Four small gearboxes in a cleaning robot share one first-stage double gear. Heights count from the motor plate's face.

- It turns freely on a fixed 2 mm steel pin.
- Driven by a nylon pinion: module 0.5, 11 teeth, shift +0.3, 13.75 mm away, height 0.2 to 4.5.
- Drives a nylon gear: module 0.6, 48 teeth, shift −0.3, 18 mm away, height 5.1 to 9.1.
- Reductions: 4 to 1 at each of these meshes.
- It runs between a 5.2 mm pad at height 0.3 and the case floor at 9.6. The case wall stands 12.2 mm from the pin.
- Worst load: 0.029 N m at the motor when the roller jams. Speed up to about 2000 rpm.
- Greased once; indoor dust.
- 400,000 a year. Gear cutting is not available.

The ratios fix 44 teeth of module 0.5 and 12 of module 0.6. Shifts of −0.3 and +0.3 match the mating gears and thicken the small pinion's roots. A jam gives 0.029 × 4 = 0.116 N m, or 32 N at the pinion's 3.6 mm pitch radius. With a form factor of 0.3 the root sees 32 / (4 × 0.6 × 0.3) = 44 MPa, which acetal bears briefly. Acetal also runs well against nylon and on steel.

Each mould half forms one row of teeth. The wheel is 4 mm wide, and its back is cored 2 mm deep to leave an even web. The gate sits on that sunk web, so its mark cannot rub on the plate. The bore is 2.08 mm, and 0.2 mm remains free at each end.

The part in CadQuery (millimetres):

```python
"""First gear."""

import math
import cadquery as cq

LEAD = 0.3  # lead-in of holes, seats and shaft ends


def polar(r, angle):
    return r * math.cos(math.radians(angle)), r * math.sin(math.radians(angle))


FIRST_WHEEL = (0.5, 44, -0.3)
FIRST_PINION = (0.6, 12, 0.3)
BACKLASH = 0.1
GEAR_ROOM = 9.6
GEAR_CORING = 2
END_PLAY = 0.2
GEAR_PIN = 2
NEAR_PLANE = (0.5, 4.5)


def tip_r(gear):
    module, teeth, shift = gear
    return module * (teeth / 2 + shift + (0.9 if shift > 0 else 1))


def root_r(gear):
    return gear[0] * (gear[1] / 2 + gear[2] - 1.25)


def toothed(gear, z0, z1):
    """Involute teeth of 20 degrees, the first one along +x."""
    module, teeth, shift = gear
    pressure, pitch = math.radians(20), module * teeth / 2
    base, involute = pitch * math.cos(pressure), lambda a: math.tan(a) - a
    thick = module * (math.pi / 2 + 2 * shift * math.tan(pressure)) - BACKLASH / 2
    half = lambda r: math.degrees(thick / 2 / pitch + involute(pressure) - involute(math.acos(min(base / r, 1))))
    root, tip = root_r(gear), tip_r(gear)
    middle = (base + tip) / 2

    outline = cq.Workplane("XY", origin=(0, 0, z0)).moveTo(*polar(root, -half(root)))
    for k in range(teeth):
        a = 360 * k / teeth
        outline = (
            outline.lineTo(*polar(base, a - half(base)))
            .threePointArc(polar(middle, a - half(middle)), polar(tip, a - half(tip)))
            .lineTo(*polar(tip, a + half(tip)))
            .threePointArc(polar(middle, a + half(middle)), polar(base, a + half(base)))
            .lineTo(*polar(root, a + half(root)))
        )
        if k < teeth - 1:
            outline = outline.lineTo(*polar(root, a + 360 / teeth - half(root)))
    return outline.close().extrude(z1 - z0)


wheel = FIRST_WHEEL
pinion = FIRST_PINION
back, face = NEAR_PLANE
tip = GEAR_ROOM - END_PLAY
bore = GEAR_PIN + 0.08

coring = (
    cq.Workplane("XY", origin=(0, 0, back))
    .circle(root_r(wheel) - 1.6)
    .circle(3)
    .extrude(GEAR_CORING)
)

result = (
    toothed(wheel, back, face)
    .union(toothed(pinion, face, tip))
    .faces("<Z")
    .workplane(origin=(0, 0, back))
    .cskHole(bore, bore + 2 * LEAD, 90)
    .cut(coring)
)
```
